The rear lift of a motion simulator pushes on the cockpit through a ball joint, whose aluminium fork needs a seat on the frame. Taking the ball's centre as datum, the fork's back is a flat face 62 mm away, 104 wide and 44 high, with M6 threads 45 mm to each side and 12 above and below. Behind it runs a cross tube, 40 x 40 and 124 long, its near face at 68 mm and its middle 44 mm below the ball. Gussets on the tube's ends can brace the seat up to 22 mm above the ball. At worst the ball is pushed up with 3,200 N. The joint's head swings within 33 mm of the ball on its upper side and should be covered from above, against hands and dropped things. Thirty a year; it gets welded on.

The 6 mm between the fork's back and the tube's face sets the thickness. One laser-cut plate, folded once, gives both the seat and the cover.

The seat is 124 mm wide, flush with the tube's ends, so the gussets can be welded straight to its sides. They are needed: bent alone over the tube's upper edge, the plate would see 3,200 N x 65 mm over 744 mm³, about 280 MPa. That is also why I choose S355 over plain S235. The plate stops 6 mm above the tube's underside, which leaves room for the lower bead.

Above the fork it narrows to 76 mm and folds forward on a 10 mm radius. This hood passes 44 mm over the ball, 11 clear of the swinging head, and ends 27 mm beyond the ball. It covers the joint between the fork's cheeks, not the cheeks themselves. It keeps its 76 mm over its whole length, because the head is 48 wide and stands in a fork gap of 76. A hood that tapered to 38 mm over the ball would leave 19 mm of that gap open on each side, and fingers could get in from above, where the head tips toward the cheeks. Four 6.6 mm holes take the fork's screws.

The model, in CadQuery:

```python
"""Rear bracket."""

import math

import cadquery as cq

BOTH = (-1, 1)
CLEAR = {3: 3.4, 4: 4.5, 5: 5.5, 6: 6.6, 8: 9, 10: 11}

FORK_GAP = 76
FORK_W = 104
FORK_R = 22
FORK_BACK = 62
FORK_SCREWS = [(s * (FORK_W + FORK_GAP) / 4, t * 12) for s in BOTH for t in BOTH]
BRACKET_T = 6
BRACKET_R = 10
BRACKET_UP = 44
BRACKET_NOSE = 27
HANGER_LOW = 58
APEX_L = 124


def mirrored(half):
    """An outline symmetric about its y axis, from its right half, counter-clockwise."""
    return [*half, *[(-x, y) for x, y in reversed(half) if x]]


low = HANGER_LOW
width = APEX_L

t, neck = BRACKET_T, FORK_GAP / 2  # the hood spans the fork's gap, against fingers
top = BRACKET_UP - BRACKET_R

wall = (
    cq.Workplane("XZ", origin=(0, FORK_BACK + t, 0))
    .polyline(mirrored([(width / 2, -low), (width / 2, FORK_R), (neck, top)]))
    .close()
    .pushPoints(FORK_SCREWS)
    .circle(CLEAR[6] / 2)
    .extrude(t)
)

# the bend and the hood beyond it, drawn from the side
bend_y = FORK_BACK - BRACKET_R
outer = BRACKET_R + t
c45 = math.sqrt(0.5)
hood = (
    cq.Workplane("YZ")
    .moveTo(FORK_BACK + t, top)
    .threePointArc((bend_y + outer * c45, top + outer * c45), (bend_y, BRACKET_UP + t))
    .lineTo(-BRACKET_NOSE, BRACKET_UP + t)
    .lineTo(-BRACKET_NOSE, BRACKET_UP)
    .lineTo(bend_y, BRACKET_UP)
    .threePointArc((bend_y + BRACKET_R * c45, top + BRACKET_R * c45), (FORK_BACK, top))
    .close()
    .extrude(neck, both=True)
    .edges("|Z and <Y")
    .fillet(6)
)

result = wall.union(hood)
```
